- Carries one end of a drive wheel's axle below a cart's frame.
- Datum: axle centre, in the middle plane of the bearing.
- Flat pad 160 mm above the axle: four M16 bolts at ±105 mm across the axle and ±20 mm along it, and two 10 mm dowels at ±30 mm across.
- Bearing 55 x 100 x 25 mm, with 1 mm free behind it on the wheel's side for a locating ring or float.
- Wheel side: shaft seal 68 x 90 x 10 mm. The wheel's face is 52.5 mm away.
- Other side: a cover with a 100 mm spigot, on four M8 screws on a 125 mm circle. Cover seat at 30 mm.
- Load: 19 kN upward, up to 3 kN along the axle, and up to 10 kN across it in hard driving or braking.
- The bearing needs regreasing, through an M6 grease nipple in the housing's side. Dusty shop floor.
- 200 a year.

A round boss, a web and a wide foot make a natural casting, and sand casting needs only a pattern. Ductile iron takes the knocks of floor joints. The casting parts on the bearing's middle plane and has draft towards both sides.

The boss is 150 mm across, which leaves 8.5 mm of iron between the bore and the M8 threads. The upward load presses the foot on to its pad, so the bolts only clamp it there. The two dowels locate it, as the bolts have 1.5 mm of play in their holes. The load along the axle bends the web: 3 kN x 135 mm on a section of 120 x 30 mm gives 22 MPa. The load across the axle bends it the strong way: 10 kN x 135 mm gives 19 MPa. With 5 MPa from the upward load that is under 50 MPa in all, against a yield of some 250 MPa. The foot is 270 x 80 x 25 mm.

The foot is milled first, then the bore and cover face from it, so that the axle's height is true. The bore steps from 100 to 90 mm for the seal and 72 mm at the outer lip. A sharp mouth on the 90 mm seat can cut the seal as it is pressed in, so the mouth has a lead-in 1 mm deep at 20 degrees to the axis. That leaves 11.5 mm of straight seat for the 10 mm seal. A hole, drawn at 6 mm, leads grease to the bearing's middle; it is drilled 5 mm and tapped M6 at its outer end for the nipple.

The model, in build123d:

```python
"""Bearing housing. The axle lies along z, with the wheel towards -z, and the foot is up, towards +y; UP and AHEAD name the cart's axes, not this part's."""

import math
from build123d import *

SIDES = (-1, 1)
UP = (0, 0, 1)
AHEAD = (0, -1, 0)
CUT = Mode.SUBTRACT
PITCH = {3: 0.5, 4: 0.7, 5: 0.8, 6: 1, 8: 1.25, 10: 1.5, 12: 1.75, 16: 2, 20: 2.5}
CLEAR = {3: 3.4, 4: 4.5, 5: 5.5, 6: 6.6, 8: 9, 10: 11, 12: 13.5, 16: 17.5}
LEAD_IN = 1
AXLE_BEARING, AXLE_SEAL = (55, 100, 25), (68, 90, 10)  # 22211; DIN 3760
FLOAT = 1
HOUSING_H, HOUSING_W, BOSS_D, FOOT, HOUSING_WEB, LAND_X, CAST_STOCK = 160, 60, 150, (270, 25, 80), (120, 30), 88, 3
FOOT_BOLTS = [(a * 105, b * 20) for a in SIDES for b in SIDES]
DOWEL_X = 30
DOWEL_D = 10
COVER_PCD = 125
SEAL_LIP = 4
SEAL_LIP_D = 72
SEAL_LEAD = (1, 20)  # depth, and angle to the axis, of the lead-in to the seal's seat


def rounding(before, corner, after, radius):
    """Start, middle and end of the arc that rounds a corner."""
    a, b = (before - corner).normalized(), (after - corner).normalized()
    half = math.radians(a.get_angle(b)) / 2
    run = radius / math.tan(half)
    return corner + a * run, corner + (a + b).normalized() * (radius / math.sin(half) - radius), corner + b * run


def outline(*points):
    """A face through corners (x, y) or (x, y, radius)."""
    at = [Vector(*p[:2]) for p in points]
    corners = [rounding(at[k - 1], at[k], at[(k + 1) % len(at)], p[2]) if p[2:] and p[2] else (at[k],) for k, p in enumerate(points)]
    edges = []
    for this, following in zip(corners, corners[1:] + corners[:1]):
        if len(this) == 3:
            edges.append(Edge.make_three_point_arc(*this))
        if (following[0] - this[-1]).length > 1e-6:
            edges.append(Edge.make_line(this[-1], following[0]))
    face = Face(Wire(edges))
    return face if face.normal_at().Z > 0 else -face


def both_halves(*points):
    """The outline whose right half runs through the points."""
    return outline(*points, *[(-p[0], *p[1:]) for p in reversed(points)])


def panel(x0, x1, y0, y1, radius=0):
    return outline((x0, y0, radius), (x1, y0, radius), (x1, y1, radius), (x0, y1, radius))


def stepped(outside, inside=(), lead=LEAD_IN):
    """Half section of a round piece from (diameter, from, to) steps along z, with a lead-in on every edge."""
    raw = [(d / 2, z) for d, a, b in outside for z in (a, b)]
    if not inside:
        raw += [(0, outside[-1][2]), (0, outside[0][1])]
    raw += [(d / 2, z) for d, a, b in reversed(inside) for z in (b, a)]
    at, points = [Vector(*p) for p in raw], []
    for k, p in enumerate(at):
        a, b = at[k - 1] - p, at[(k + 1) % len(at)] - p
        size = min(lead, round(0.3 * min(a.length, b.length), 1))
        if p.X > 0 and b.cross(a).Z > 0 and size >= 0.3:
            points += [tuple(p + v.normalized() * size)[:2] for v in (a, b)]
        else:
            points.append((p.X, p.Y))
    return Plane.XZ * outline(*points)


def tapping(d, depth):
    """A blind tapped hole down from z = 0: thread, three more pitches of drilled hole, and the drill's point."""
    core, floor = (d - PITCH[d]) / 2, -depth - 3 * PITCH[d]
    section = outline((0, 0), (d / 2, 0), (d / 2, -depth), (core, -depth), (core, floor), (0, floor - 0.6 * core))
    return Solid.revolve(Plane.XZ * section, 360, Axis.Z)


def slab(x0, x1, y0, y1, z0, z1, mode=Mode.ADD):
    with Locations((x0, y0, z0)):
        Box(x1 - x0, y1 - y0, z1 - z0, align=Align.MIN, mode=mode)


def stud(d, length, mode=Mode.ADD):
    Cylinder(d / 2, length, align=(Align.CENTER, Align.CENTER, Align.MIN), mode=mode)


def facing(origin, way):
    """A place whose z points this way; its y is up if the way is level."""
    way = Vector(way)
    return Location(Plane(origin, x_dir=(1, 0, 0) if abs(way.Z) > 0.9 else Vector(UP).cross(way), z_dir=way))


def circle_of(pcd, count=4, first=45):
    turns = [math.radians(first + 360 * k / count) for k in range(count)]
    return [(pcd / 2 * math.cos(a), pcd / 2 * math.sin(a)) for a in turns]


def housing_casting():
    """Boss, web and foot as they leave the sand, parted at z = 0."""
    length, t, width = FOOT
    with BuildPart() as p:
        with BuildSketch():
            add(panel(-length / 2, length / 2, HOUSING_H - t - CAST_STOCK, HOUSING_H + CAST_STOCK, 4))
        extrude(amount=width / 2, both=True, taper=1.5)
        with BuildSketch():
            add(both_halves((HOUSING_WEB[0] / 2, 0), (HOUSING_WEB[0] / 2, HOUSING_H - t - 14, 12), (LAND_X - 6, HOUSING_H - t), (LAND_X - 6, HOUSING_H - t + 5)))
        extrude(amount=HOUSING_WEB[1] / 2, both=True, taper=1.5)
        half, boss, eye = HOUSING_W / 2, BOSS_D / 2, SEAL_LIP_D / 2 - CAST_STOCK
        revolve(Plane.XZ * outline((0, -half), (boss - 1, -half, 3), (boss, 0), (boss - 1, half + CAST_STOCK), (0, half + CAST_STOCK)), Axis.Z)
        roots = [e for e in p.edges() if abs(abs(e.center().Z) - HOUSING_WEB[1] / 2) < 0.1 and abs(e.center().X) < 1]
        fillet(roots, 6)
        revolve(Plane.XZ * outline((0, -half), (eye, -half), (eye - 1, 0), (eye + 1, half + CAST_STOCK), (0, half + CAST_STOCK)), Axis.Z, mode=CUT)
    return p.part


SHOULDER = -AXLE_BEARING[2] / 2 - FLOAT
HOUSING_BORES = [(SEAL_LIP_D, -HOUSING_W / 2, SEAL_LIP - HOUSING_W / 2), (AXLE_SEAL[1], SEAL_LIP - HOUSING_W / 2, SHOULDER), (AXLE_BEARING[1], SHOULDER, HOUSING_W / 2)]
DOWEL_DEPTH = 16

length, t, width = FOOT
with BuildPart() as p:
    add(housing_casting())
    slab(-length, length, HOUSING_H, HOUSING_H + t, -width, width, CUT)
    for x in (LAND_X, -length):
        slab(x, x + length - LAND_X, HOUSING_H - 2 * t, HOUSING_H - t, -width, width, CUT)
    with Locations((0, 0, HOUSING_W / 2)):
        stud(BOSS_D + 2, 2 * CAST_STOCK, CUT)
        CounterSinkHole(AXLE_BEARING[1] / 2, AXLE_BEARING[1] / 2 + LEAD_IN, 2 * LEAD_IN, 90)
        with Locations(*circle_of(COVER_PCD)):
            add(tapping(8, 18), mode=CUT)
    revolve(stepped(HOUSING_BORES, lead=0), Axis.Z, mode=CUT)
    seat, (deep, angle) = AXLE_SEAL[1] / 2, SEAL_LEAD
    mouth = seat + deep * math.tan(math.radians(angle))
    revolve(Plane.XZ * outline((0, SHOULDER - deep), (seat, SHOULDER - deep), (mouth, SHOULDER), (0, SHOULDER)), Axis.Z, mode=CUT)  # the seal is pressed in from the bearing's side
    with Locations(*[facing((x, HOUSING_H, z), AHEAD) for x, z in FOOT_BOLTS]):
        stud(CLEAR[16], t, CUT)
    with Locations(*[facing((s * DOWEL_X, HOUSING_H, 0), AHEAD) for s in SIDES]):
        stud(DOWEL_D, DOWEL_DEPTH, CUT)
    with Locations(facing((0, 0, 0), (1, 0, 0))):
        stud(6, BOSS_D, CUT)  # grease way to the bearing's groove

result = p.part
```
